Half of a hand grip for a five-way air plug. Two halves close round the core, and I only have money for one mould, so both must come out of it.

Take the plug's mid-plane and centre line as datum. The core has a plate 48 x 11 mm, 1.6 thick, with a step of 46 x 8.4 mm in front that shows in the plug's front face. Behind it five 6 mm tubes close up to 6 mm pitch and leave at the rear; they need about 28 mm from the plate to do so. The tubes get tugged. Two tapping screws 2.2 x 9.5 mm with 4.2 mm heads, one from each side, close the grip.

Air pushes the plug out of the control box with 31 N. The box has a catching edge on each side, 5 mm behind its face and just over 30 mm from the centre line, below the mid-plane on one side and above it on the other. One hand must be able to let go. Count on 20,000 halves a year.

The two catching edges swap height from side to side, which suits a half that is simply turned over. Each half carries one latch, one screw boss and one hole for the other's screw. The boss stands 1.2 mm proud into a pocket of its twin, which lines the halves up.

The body is 42 x 52 mm and 7.5 mm deep per half, in 1.6 mm ABS. Ribs behind the front wall hold the core's plate. Half-holes of 5.6 mm at the rear nip the tubes against tugs.

Each latch holds 15.5 N. Its arm is 3 mm thick and 29.2 mm from root to catch, with a 1 mm barb. Snapping in, the box presses the barb by 1 mm and strains the arm by 1.5 x 3 x 1 / 29.2² = 0.5 %. Fingers press 15 mm from the root, and to move the catch by 1 mm they strain it by 3 x 3 x 1 / (15 x (3 x 29.2 - 15)) = 0.8 %. A gap of 1.2 mm to the body lets the catch move about 1.7 mm and then stops it, at 1.4 %; ABS yields above 2 %. Five small ribs on each arm show the fingers where to press.

The barb's holding face lies 5.2 mm past the front face, which leaves 0.2 mm of play behind the box's edge. At exactly 5 mm it would be level with the edge. With no play the latch may not drop in, and the air then pushes the plug out.

The part in CadQuery (millimetres):

```python
"""Plug shell. Half of the grip, with one latch; the other half is the same piece turned over. Each one's screw boss stands in a pocket of the other."""

import math

import cadquery as cq

DRAFT = 0.7
INSIDE_RADIUS = 0.5
TUBE_DIAMETER = 6
TUBE_GRIP = 5.6  # the holes that take the pull of a tube
DIGITS = ("Thumb", "Index", "Middle", "Ring", "Little")
PLUG_LENGTH, PLUG_WIDTH, PLUG_HEIGHT, PLUG_WALL = 42, 52, 15, 1.6
PLUG_CORNER, PLUG_EDGE, PLUG_PLAY, PLUG_DRAFT = 2.4, 1.5, 0.15, 1
PLUG_RIB, PLUG_RIB_PITCH = (1.4, 4.4), 46
STEP_SIZE = (46, 8.4)
LATCH_ROOT, LATCH_BLOCK, LATCH_THICKNESS, LATCH_HEIGHT, LATCH_GAP = -18, 6, 3, 6, 1.2
# The catch from the plug's front face, 0.2 past the box's edge so that it drops in; the barb's height, land and nose from the catch
LATCH_CATCH, LATCH_BARB, LATCH_LAND, LATCH_NOSE = 5.2, 1, 1, 4
GRIP_RIBS, GRIP_RIB, GRIP_PITCH, GRIP_AT = 5, 1.6, 3, -33  # on each latch
PLUG_BOSS_AT, PLUG_BOSS, PLUG_BOSS_PROUD, PLUG_PILOT = (-7, 19.5), 4.8, 1.2, 1.8
HEAD_BOSS, HEAD_SEAT, COUNTERBORE, SCREW_CLEARANCE = 7.4, 4.2, 4.6, 2.5


def hose_slot():
    """Five holes side by side, run into one another. They are tight on the tubes, and take the pull of the hose."""
    return (
        cq.Sketch()
        .rarray(TUBE_DIAMETER, 1, len(DIGITS), 1)
        .circle(TUBE_GRIP / 2)
        .reset()
        .rect(TUBE_DIAMETER * (len(DIGITS) - 1), TUBE_DIAMETER * 2 / 3)
        .clean()
    )


def plug_room():
    plan = (
        cq.Sketch()
        .rect(PLUG_LENGTH - 2 * PLUG_WALL, PLUG_WIDTH - 2 * PLUG_WALL)
        .vertices()
        .fillet(PLUG_CORNER - PLUG_WALL)
    )
    return (
        cq.Workplane("XY")
        .placeSketch(plan.moved(cq.Location((-PLUG_LENGTH / 2, 0, 0))))
        .extrude(PLUG_WALL - PLUG_HEIGHT / 2, taper=PLUG_DRAFT)
        .faces("<Z")
        .edges()
        .fillet(INSIDE_RADIUS)
    )


def plug_openings():
    """For the hose at the rear, and for the core's step in front."""
    hose = cq.Workplane("YZ").placeSketch(hose_slot()).extrude(-2 * PLUG_WALL)
    step = (
        cq.Workplane("YZ", origin=(-PLUG_LENGTH, 0, 0))
        .rect(STEP_SIZE[0] + 0.4, STEP_SIZE[1] + 0.4)
        .extrude(PLUG_WALL + 0.2)
    )
    return hose.union(step)


def plug_counterbore():
    x, y = PLUG_BOSS_AT
    return (
        cq.Workplane("XY", origin=(x, -y, -HEAD_SEAT))
        .circle(COUNTERBORE / 2)
        .extrude(-PLUG_HEIGHT / 2, taper=-PLUG_DRAFT)
    )


LATCH_INNER = PLUG_WIDTH / 2 + LATCH_GAP


def plug_latch():
    """An arm along one side, which reaches past the front face. Its barb catches in a window of the socket."""
    outer, catch, foot = LATCH_INNER + LATCH_THICKNESS, -PLUG_LENGTH - LATCH_CATCH, PLUG_WIDTH / 2 - PLUG_WALL / 2
    plan = (
        cq.Workplane("XY")
        .moveTo(LATCH_ROOT + LATCH_BLOCK, foot)
        .lineTo(LATCH_ROOT + LATCH_BLOCK / 4, outer)
    )
    # The grip's ribs are round, with their centres a little below the surface
    half_chord = math.sqrt((GRIP_RIB / 2) ** 2 - (GRIP_RIB / 8) ** 2)
    crest = outer - GRIP_RIB / 8 + GRIP_RIB / 2
    for i in range(GRIP_RIBS):
        at = GRIP_AT + ((GRIP_RIBS - 1) / 2 - i) * GRIP_PITCH
        plan = plan.lineTo(at + half_chord, outer).threePointArc((at, crest), (at - half_chord, outer))
    outline = (
        plan.lineTo(catch, outer)
        .lineTo(catch, outer + LATCH_BARB)
        .lineTo(catch - LATCH_LAND, outer + LATCH_BARB)
        .lineTo(catch - LATCH_NOSE, outer - LATCH_BARB / 2)
        .lineTo(catch - LATCH_NOSE, LATCH_INNER)
        .lineTo(LATCH_ROOT - INSIDE_RADIUS, LATCH_INNER)
        .tangentArcPoint((LATCH_ROOT, LATCH_INNER - INSIDE_RADIUS), relative=False)
        .lineTo(LATCH_ROOT, foot)
        .close()
        .val()
    )
    inset = LATCH_HEIGHT * math.tan(math.radians(DRAFT))
    drafted = outline.offset2D(-inset, "intersection")[0].moved(cq.Location((0, 0, -LATCH_HEIGHT)))
    return cq.Workplane(obj=cq.Solid.makeLoft([outline, drafted]))


def plug_rib():
    height = PLUG_HEIGHT / 2 - PLUG_WALL / 2
    flare = 2 * height * math.tan(math.radians(DRAFT))
    front = 2 * PLUG_WALL + 3 * PLUG_PLAY - PLUG_LENGTH  # behind the core's plate
    return (
        cq.Workplane("XY", origin=(front + PLUG_RIB[0] / 2, PLUG_RIB_PITCH / 2, 0))
        .rect(*PLUG_RIB)
        .workplane(offset=-height)
        .rect(PLUG_RIB[0] + flare, PLUG_RIB[1] + flare)
        .loft()
    )


(x, y), depth = PLUG_BOSS_AT, PLUG_HEIGHT / 2
plan = cq.Sketch().rect(PLUG_LENGTH, PLUG_WIDTH).vertices().fillet(PLUG_CORNER)
shell = (
    cq.Workplane("XY")
    .placeSketch(plan.moved(cq.Location((-PLUG_LENGTH / 2, 0, 0))))
    .extrude(-depth, taper=PLUG_DRAFT)
    .faces("<Z")
    .edges()
    .fillet(PLUG_EDGE)
    .cut(plug_room())
    .cut(plug_openings())
    .union(plug_latch())
)

head_boss = (
    cq.Workplane("XY", origin=(x, -y, 0))
    .circle(HEAD_BOSS / 2)
    .extrude(PLUG_WALL / 2 - depth, taper=-DRAFT)
)
boss = (
    cq.Workplane("XY", origin=(x, y, PLUG_BOSS_PROUD))
    .circle(PLUG_BOSS / 2)
    .extrude(PLUG_WALL / 2 - depth - PLUG_BOSS_PROUD, taper=-DRAFT)
)
rib = plug_rib()
shell = shell.union(head_boss).union(rib).union(rib.mirror("XZ")).union(boss)

result = (
    shell.cut(plug_counterbore())
    .pushPoints([(x, -y)])
    .cboreHole(SCREW_CLEARANCE, PLUG_BOSS + 2 * PLUG_PLAY, PLUG_BOSS_PROUD)
    .pushPoints([(x, y, PLUG_BOSS_PROUD)])
    .hole(PLUG_PILOT, PLUG_BOSS_PROUD + depth - PLUG_WALL)
)
```
